Needed 400 times a year, this pinion drives the output wheel of an underwater servo and takes 1.1 N m from a wheel fixed to it, both turning at about 210 rpm on a still, hardened pin, 2.5 mm m6, in grease. In mm from the floor of its pocket, which has a radius of 4.3, the output wheel (48 teeth, module 0.5, shifted −0.4, axis 15 away) lies from 0.4 to 6.4, the driving wheel, with a plain 5 mm bore, from 6.9 to 9.9, and the next gear starts at 10. The shop cannot grind bores under 3 mm.

The centre distance asks for 12 teeth. So few would be undercut, so they are shifted +0.4, which also thickens their roots. The force is 1.1 / 0.003 = 367 N, or about 400 MPa in the teeth, hence case-hardened 16MnCr5.

The teeth run 6.6 long and cover the output wheel's whole face. In front a plain hub, 0.2 long, keeps them off the pocket's floor. Behind them a ground spigot, 5.015 across and 3 long, is pressed into the driving wheel. Two pieces let the hob run out past the teeth, which a wheel in one piece would block.

The bore is 2.53, since pressing closes it by an estimated 0.007 and it must still turn on the pin. It is too small to grind here, so it is reamed before hardening and lapped by hand after it. That hand work is the price of the thin pin.

CAD program (build123d, mm):

```python
"""Fourth pinion. z = 0 is the front face of its hub, 0.1 from the pocket's floor, and z points to the driving wheel.
Y runs the same way, with the pocket's floor at Y = 16."""

import math
from build123d import *

BREAK = 0.3
STAGES = {1: (0.3, 12, 59, 0.4), 2: (0.3, 14, 58, 0.5), 3: (0.4, 11, 43, 0.4), 4: (0.5, 12, 48, 0.4)}
PRESSURE_ANGLE, BACKLASH = 20, 0.02
WHEELS = {1: (31.7, 2), 2: (26.4, 2), 3: (22.9, 3), 4: (16.4, 6)}  # Y of the front face, face width
PINIONS = {1: (31.6, 2.6), 2: (26, 8), 3: (22.5, 6.2), 4: (16.1, 9.8)}  # Y of the front face, length with its spigot
SPIGOTS = {2: 3.6, 3: 3.5, 4: 5}  # each pinion is pressed into the wheel of the stage before
SPIGOT_TIGHT = {2: 0.012, 3: 0.012, 4: 0.015}  # at its loosest each fit holds the stall torque, at its tightest hub and spigot stay elastic
HUB_L = 0.2
UPPER_PIN_D = 2.5
LOWER_PIN_D = 2
PIN_PLAY = 0.03
PIN_DS = {2: UPPER_PIN_D, 3: LOWER_PIN_D, 4: UPPER_PIN_D}
UP = (Align.CENTER, Align.CENTER, Align.MIN)


def tip_radius(module, teeth, shift):
    return module * (teeth / 2 + 1 + shift)


def gear_of(stage, wheel):
    """Module, teeth and shift."""
    module, pinion_teeth, wheel_teeth, shift = STAGES[stage]
    return (module, wheel_teeth, -shift) if wheel else (module, pinion_teeth, shift)


def spur_outline(module, teeth, shift):
    """Involute teeth, the first on +x."""
    alpha = math.radians(PRESSURE_ANGLE)
    base, tip = module * teeth / 2 * math.cos(alpha), tip_radius(module, teeth, shift)
    root = tip - 2.25 * module
    half = (math.pi / 2 + 2 * shift * math.tan(alpha) - BACKLASH / module) / teeth + math.tan(alpha) - alpha
    start = max(base, root)
    flank = [(r, half - math.tan(math.acos(base / r)) + math.acos(base / r)) for r in (start, start + 0.4 * (tip - start), tip)]
    polar = lambda r, a: (r * math.cos(a), r * math.sin(a))
    with BuildSketch() as outline:
        with BuildLine():
            for k in range(teeth):
                middle, step, foot = 2 * math.pi * k / teeth, 2 * math.pi / teeth, flank[0][1]
                for side in (-1, 1):
                    ThreePointArc(*(polar(r, middle + side * a) for r, a in flank))
                    if root < base:
                        Line(polar(root, middle + side * foot), polar(base, middle + side * foot))
                Line(polar(tip, middle - flank[-1][1]), polar(tip, middle + flank[-1][1]))
                Line(polar(root, middle + foot), polar(root, middle + step - foot))
        make_face()
    return outline.sketch


stage = 4

front, length = PINIONS[stage]
with BuildPart() as pinion:
    Cylinder((SPIGOTS[stage] + SPIGOT_TIGHT[stage]) / 2, length, align=UP)
    chamfer(pinion.edges().group_by(Axis.Z)[-1], BREAK / 2)
    extrude(Pos(Z=HUB_L) * spur_outline(*gear_of(stage, wheel=False)), WHEELS[stage - 1][0] - front - HUB_L)
    Hole((PIN_DS[stage] + PIN_PLAY) / 2)

result = pinion.part
```
